- In a limit switch, this piece is pushed by a turning cam and works the contacts through a sealed wall. Its spring must also square the cam again.
- Datum: joint of head and body, x 0, positive toward the cam; mm.
- Cam: steel flat at x 9.9, 7.2 wide, edges R0.5. It turns ±72° about x 8.9, pushes 4.0, and bears up to 3.4 off centre.
- Way in the head: 12 wide, 4.2 high, from x 4.
- Guide: bore 10.4, floor from x -9.6 to -11 with a 3.3 hole. Its top and bottom arms spring in 0.4 at assembly.
- Return spring: 9 outside, 0.9 wire, seat at x 1.8; 13 to 24 N.
- O-ring 3 x 1.5 in a 5.4 pocket, x -11 to -13; then a 3.2 bore.
- Push rod's face at x -15.2; up to 17 N when it breaks a weld.
- 300,000 strokes, greased, -30 to +70 °C.

Steel rubs on this piece at every stroke, so it is acetal, which slides well. The mould parts at the flange, so no seam crosses the stem where the O-ring runs. That stem is about 3 mm thick and squeezes the ring by about 20 percent.

The blade is 9.2 x 4 mm. Its half-width of 4.6 mm covers the cam's 3.4 mm of offset, and its height fits the way, which keeps it square.

The offset push bends the stem. Its root is therefore 5 mm thick and tapers by 7.5° until it meets the stem at x -5.4. At full stroke that point reaches x -9.4, just short of the guide's floor.

The flange is 10 mm across, with flats 8.6 mm apart so that the guide's arms can spring in. A low boss centres the spring. Wear under the cam's edge still needs a life test.

CAD program (FreeCAD, mm):

```python
"""Plunger. Sprung against the cam flat, its blade squares the cam again; its stem works the push rod."""

from math import radians, tan
import FreeCAD as App
import Part
from FreeCAD import Vector

DRAFT = 0.5
PLAY = 0.2
EDGE_R = 0.5
LEAN = tan(radians(DRAFT))
BODY_L = 55
SHAFT_X = 8.9
FLAT = 1
GUIDE_BORE = 10.4
GUIDE_X = (-11, 3.7)
GUIDE_FLOOR = 1.4
STEM_D, FLANGE_X, FLANGE_T, FLANGE_FLATS, BLADE = 3, 1.8, 1.3, 8.6, (9.2, 4)
ROOT_D, ROOT_L, ROOT_TAPER = 5, 8, 7.5  # the stem's root runs out short of the guide's floor at full swing
BLOCK_X = 27.2
HEEL_X = (10.2, 12.6)
RETURN_SPRING = dict(wire=0.9, outer=9, active_coils=4.5, free_length=16, fitted_length=FLANGE_X - GUIDE_X[0] - GUIDE_FLOOR)


def polygon_face(*points):
    """A flat face from its corners."""
    corners = [Vector(*p) for p in points]
    return Part.Face(Part.makePolygon(corners + corners[:1]))


def turned(*profile):
    """A solid turned about the plunger's axis, from (x, radius) points."""
    face = polygon_face(*[(x, r, 0) for x, r in profile])
    return face.revolve(Vector(0, 0, 0), Vector(1, 0, 0), 360)


stem_end = BLOCK_X + HEEL_X[1] - BODY_L
stem_r = STEM_D / 2 + LEAN * (FLANGE_X - GUIDE_X[0])
end_r = stem_r - LEAN * (FLANGE_X - stem_end)
stem = turned(
    (FLANGE_X, 0),
    (FLANGE_X, stem_r),
    (stem_end + 0.4, end_r + 0.4 * LEAN),
    (stem_end, end_r - 0.4),
    (stem_end, 0),
)

flange = Part.makeCylinder(
    GUIDE_BORE / 2 - PLAY, FLANGE_T, Vector(FLANGE_X, 0, 0), Vector(1, 0, 0)
).common(  # room for the guide's catches to spring in
    Part.makeBox(FLANGE_T, GUIDE_BORE, FLANGE_FLATS, Vector(FLANGE_X, -GUIDE_BORE / 2, -FLANGE_FLATS / 2))
)

# centres the spring
seat_r = RETURN_SPRING["outer"] / 2 - RETURN_SPRING["wire"] - PLAY
spring_seat = turned(
    (FLANGE_X, 0),
    (FLANGE_X, seat_r),
    (FLANGE_X - 1, seat_r - tan(radians(15))),
    (FLANGE_X - 1, 0),
)

# the cam pushes off centre, so the stem's root is tapered against bending
root = turned(
    (FLANGE_X, 0),
    (FLANGE_X, ROOT_D / 2),
    (FLANGE_X - ROOT_L, ROOT_D / 2 - ROOT_L * tan(radians(ROOT_TAPER))),
    (FLANGE_X - ROOT_L, 0),
)

# two drafted slabs, crossed, with a quarter cone in each corner
x0, x1 = FLANGE_X + FLANGE_T, SHAFT_X + FLAT
inset = LEAN * (x1 - x0)
half_y, half_z = BLADE[0] / 2, BLADE[1] / 2
corner_y, corner_z = half_y - EDGE_R, half_z - EDGE_R
wide = polygon_face(
    (x0, -half_y, -corner_z),
    (x1, -half_y + inset, -corner_z),
    (x1, half_y - inset, -corner_z),
    (x0, half_y, -corner_z),
).extrude(Vector(0, 0, 2 * corner_z))
thick = polygon_face(
    (x0, -corner_y, -half_z),
    (x1, -corner_y, -half_z + inset),
    (x1, -corner_y, half_z - inset),
    (x0, -corner_y, half_z),
).extrude(Vector(0, 2 * corner_y, 0))
corners = []
for side_y, side_z in ((1, 1), (-1, 1), (-1, -1), (1, -1)):
    y, z = side_y * corner_y, side_z * corner_z
    profile = polygon_face(
        (x0, y, z),
        (x0, side_y * half_y, z),
        (x1, side_y * (half_y - inset), z),
        (x1, y, z),
    )
    corners.append(profile.revolve(Vector(x0, y, z), Vector(side_y * side_z, 0, 0), 90))
blade = wide.multiFuse([thick] + corners).removeSplitter()

plunger = stem.multiFuse([flange, spring_seat, root, blade]).removeSplitter()
tip = max(plunger.Faces, key=lambda f: f.CenterOfMass.x)
result = plunger.makeChamfer(PLAY, tip.Edges)
Part.show(result)
```
